A welded steel arm carries the moving end of a cable chain on a robot track. The arm is a rectangular tube, open at both ends, and needs closing.
- Tube: 50 × 80 outside, wall 4, outer corners of radius 6, mild steel.
- Nothing may stand past the tube's four sides, as a plate lies on the top one.
- The closure must keep dust out for good, and leave no sharp tube end where people reach in to service the chain.
- It carries no load. The whole arm is painted after it is joined.
- Two per track, 40 a year.

Nobody has to open the tube again, so I weld a plate over each end. S235 suits the tube, and the outline is laser-cut.

The plate is 48 × 78, 1 mm smaller than the tube on every side. That step gives the weld a corner to lie in, so the bead needn't bulge past the sides. The plate still laps 3 mm of the 4 mm wall. Its corners have a radius of 5, concentric with the tube's 6, which keeps the step even all round.

Thickness is 6.35. Closing the tube would need less, but a plate thicker than the wall doesn't burn back at its edge while the wall is melting. There are no holes.

The plate covers the tube's sharp end but could bring a sharp edge of its own: left square from the laser, its outer rim would stand 6.35 beyond the tube, where hands reach in. So that rim has a 1 mm chamfer all round, ground before the plate is welded on. The 5.35 of side behind it stays square for the weld.

CAD program (FreeCAD, mm):

```python
"""Bracket cap."""

import FreeCAD as App
import Part
from FreeCAD import Vector

POST = 50
BRACKET_H = 80
SHELF_T = 6.35


def oblong(w, h, r, thickness):
    """A rounded rectangle, centred on the origin and standing on z = 0."""
    box = Part.makeBox(w, h, thickness, Vector(-w / 2, -h / 2, 0))
    uprights = [e for e in box.Edges if abs(e.CenterOfMass.z - thickness / 2) < 0.01]
    return box.makeFillet(r, uprights)


thickness = SHELF_T
rim_edge = 1  # chamfer on the outward face, where hands reach in

part = oblong(POST - 2, BRACKET_H - 2, 5, thickness)
rim = [e for e in part.Edges if e.CenterOfMass.z > thickness - 0.01]
part = part.makeChamfer(rim_edge, rim)

result = part
Part.show(result)
```
